The leg of a tracked robot is a frame of two plates with the belt between them. Design the plate on the outside. Origin: the wheel's axis; y runs to the tip wheel, 324 mm away.

- At the origin it sits on a 6810 bearing, 65 mm outside and 7 mm wide, and centres the leg there.
- Belt rails: M5 screws at x ±65, y 109.5 and x ±51.2, y 213.6.
- Jack bar: M5 screws at x ±12, y 166. A spanner must reach the jack screw between y 100 and 150.
- The tip wheel's fork slides 18 mm along y on a tenon 9.92 mm wide and 43.92 mm long, from y 198 to 216 at its centre.
- A cover fastens with M4 screws at x ±38, y 152 and x ±42, y -82.
- The belt's inner face runs at 97.75 mm radius round the wheel.
- Load: about 540 N at the bearing, and 202 N at the tip.

The plate ties a bearing, two rails and a sliding fork together in one plane, so one flat piece does it: 5 mm of 6061-T6. Its outline is a 97 mm radius round the wheel and a taper 12.5 mm inside the belt.

Six spokes, 12 mm wide, lead to the bearing seat. If one alone took the 540 N it would see 540 / 60 = 9 MPa, so the windows between them cost no needed strength. Two more windows flank the fork's slot; the 202 N at the tip bends that section as a whole at only about 3 MPa. The 10 mm strips between slot and windows see more. The tip is 114 mm from the tenon's middle, so the tenon's flanks may have to pass on 202 x 114 = 23,000 N mm, as two opposite pushes of about 1,000 N, 23 mm apart. On a strip 48 mm long, held at both ends, that is about 1,000 x 48 / 8 = 6,000 N mm, over 83 mm³ 72 MPa. 6061-T6 yields at about 240 MPa, so these windows may stay too.

The slot is 10 mm wide and 62 mm long, the tenon plus its travel and 0.08 mm of play. A 58 x 56 mm opening lets the spanner in.

The laser cuts the outline, but not to a bearing fit. The seat, 64.99 mm for a light press, and the slot's flanks are finished on the mill. The cover's threads are tapped through.

The model, in CadQuery:

```python
"""Outer plate. Six spokes lead from the frame to the seat of the outer bearing."""

import math
import cadquery as cq

LEG_SPAN = 324              # wheel axis to tip axis
BELT_PITCH, CORD_RISE = 10, 0.925           # T10 to ISO 17396: pitch, and the cords' height over the land between the teeth
WHEEL_TEETH = 62
WHEEL_R, TIP_R = BELT_PITCH * WHEEL_TEETH / (2 * math.pi) - CORD_RISE, 55.25            # where the belt's land lies
CLEARANCE = {3: 3.4, 4: 4.5, 5: 5.5, 6: 6.6, 8: 9.0}
TIGHT = 0.02                # the bearing's seat is half of this smaller than its outer ring, in diameter
EDGE = 0.5                  # lead-in chamfer of shafts and bores


def pair(x, y):
    return [(-x, y), (x, y)]


def polar(r, angle):
    return r * math.cos(math.radians(angle)), r * math.sin(math.radians(angle))


OUTER_BEARING = (50, 65, 7)
TAPER = math.degrees(math.asin((WHEEL_R - TIP_R) / LEG_SPAN))
STRAND = LEG_SPAN * math.cos(math.radians(TAPER))
FRAME_T = 5
FRAME_R = 97
FRAME_END = 245
FRAME_INSET = 12.5
RAIL_BOLT_INSET = 19
RAIL_BOLTS_AT = (100, 205)
OUTER_SEAT, OUTER_WINDOWS, OUTER_SPOKES, OUTER_SPOKE_W = OUTER_BEARING[1] - TIGHT / 2, (41, 84), 6, 12
JACK_BOLTS = pair(12, 166)
FRAME_WINDOWS, FRAME_WINDOW = pair(27, 204), (24, 48)                       # beside the fork's slots
FORK_Y = 210
FORK_TRAVEL = (-12, 6)
TENON = (10, 44)
COVER_BOLTS = pair(38, 152) + pair(42, -82)
COVER_THREAD = 4


def strand(inset, along, side=1):
    """A point beside the belt's straight run: inset from its inner face, along it from the wheel."""
    x0, y0 = polar(WHEEL_R - inset, TAPER)
    x1, y1 = polar(along, 90 + TAPER)
    return side * (x0 + x1), y0 + y1


RAIL_BOLTS = [strand(RAIL_BOLT_INSET, t, side) for side in (1, -1) for t in RAIL_BOLTS_AT]


def leg_outline(radius, inset, end):
    """A disc round the wheel and a taper beside the belt."""
    corners = [strand(inset, 0), strand(inset, STRAND), strand(inset, STRAND, -1), strand(inset, 0, -1)]
    return (
        cq.Workplane("XY")
        .polyline(corners).close().extrude(FRAME_T)
        .cut(cq.Workplane("XY").center(0, end + 100).rect(200, 200).extrude(FRAME_T))
        .union(cq.Workplane("XY").circle(radius).extrude(FRAME_T))
    )


def rounded_windows(points, width, height, radius):
    return cq.Workplane("XY").pushPoints(points).rect(width, height).extrude(FRAME_T).edges("|Z").fillet(radius)


ring = cq.Workplane("XY").circle(OUTER_WINDOWS[1]).circle(OUTER_WINDOWS[0]).extrude(FRAME_T)
spokes = (
    cq.Workplane("XY")
    .polarArray(sum(OUTER_WINDOWS) / 2, 0, 360, OUTER_SPOKES)
    .rect(OUTER_WINDOWS[1] - OUTER_WINDOWS[0] + 10, OUTER_SPOKE_W)
    .extrude(FRAME_T)
)
windows = ring.cut(spokes).edges("|Z").fillet(6)

result = (
    leg_outline(FRAME_R, FRAME_INSET, FRAME_END)
    .pushPoints([(0, 0)]).circle(OUTER_SEAT / 2).cutBlind(FRAME_T)
    .faces(">Z").edges(cq.selectors.RadiusNthSelector(0)).chamfer(EDGE)
    .pushPoints(RAIL_BOLTS + JACK_BOLTS).circle(CLEARANCE[5] / 2).cutBlind(FRAME_T)
    .pushPoints([(0, FORK_Y + sum(FORK_TRAVEL) / 2)])
    .slot2D(TENON[1] + FORK_TRAVEL[1] - FORK_TRAVEL[0], TENON[0], 90).cutBlind(FRAME_T)
    .cut(rounded_windows([(0, 126)], 58, 56, 12))                   # a spanner reaches the jack screw here
    .cut(rounded_windows(FRAME_WINDOWS, *FRAME_WINDOW, 10))
    .cut(windows)
    .pushPoints(COVER_BOLTS).circle(COVER_THREAD / 2).cutBlind(FRAME_T)
)
```
